We need 400 corner pieces a year for the frame of a rail inspection trolley. Each turns the frame through 90° between an upright post and a horizontal member.

Datum: the centre of the bend.
- The post is 40 mm square tube of 6061-T6 aluminium, with a 3 mm wall. Its centreline passes 55 mm from the datum, and its end is level with it.
- The horizontal member meets the other end in the same way, at 90°. It may be the open end of the same tube or the flat side of one.
- Sheet covers rolled to an outside radius of 75 mm lie beside the corner, and must be flush with it.

The frame is never taken apart. Someone lifting the trolley by a corner puts 400 N on it, 55 mm off the post's line. The post should find its place without measuring.

To be flush with the covers, the corner needs an outside radius of 75 mm, and 40 mm of depth leaves 35 mm inside. Square tube would have to bend on a centreline of 55 mm, 1.4 times its side, where its inner wall would buckle. So the elbow is milled from 6061-T6 plate, as a quarter ring 40 mm thick, with its long edges rounded to 2 mm like the tube's.

A spigot 33.4 mm square and 6 mm long enters the post's 34 mm bore and locates it. The other end stays flat, because it may meet a closed side.

A solid end would draw heat away from a 3 mm tube wall. Each end therefore has a recess 28 mm square and 20 mm deep, which leaves a 6 mm lip to weld. The weld is only as thick as the tube's 3 mm wall, where 400 N × 55 mm = 22 N m gives about 4.3 MPa. The price is weight: nearly 0.3 kg each.

The model, in CadQuery:

```python
"""Elbow. Quarter ring about z. A spigot locates it in its post, and each end is recessed, which leaves a weld lip."""

import cadquery as cq

X = cq.Vector(1, 0, 0)
Y = cq.Vector(0, 1, 0)
TUBE = 40
TUBE_R = 2
CORNER = 75
ELBOW_RECESS, ELBOW_SPIGOT = (28, 20), (33.4, 6)  # width and length


def elbow_end(end, along):
    return cq.Workplane(cq.Plane(end * (CORNER - TUBE / 2), end, along))


def rounded_square(width, radius):
    return cq.Sketch().rect(width, width).vertices().fillet(radius).reset()


# Milled from plate, as square tube can't be bent so tightly
centre = TUBE / 2 - CORNER
part = (
    elbow_end(X, Y)
    .placeSketch(rounded_square(TUBE, TUBE_R))
    .revolve(90, (centre, 0, 0), (centre, -1, 0))
)
spigot = (
    elbow_end(X, Y)
    .placeSketch(rounded_square(ELBOW_SPIGOT[0], 4))
    .extrude(-ELBOW_SPIGOT[1])
)
part = part.union(spigot)
for end, along in ((X, Y), (Y, X)):
    recess = (
        elbow_end(end, along)
        .placeSketch(rounded_square(ELBOW_RECESS[0], 6))
        .extrude(ELBOW_RECESS[1], both=True)
    )
    part = part.cut(recess)

result = part
```
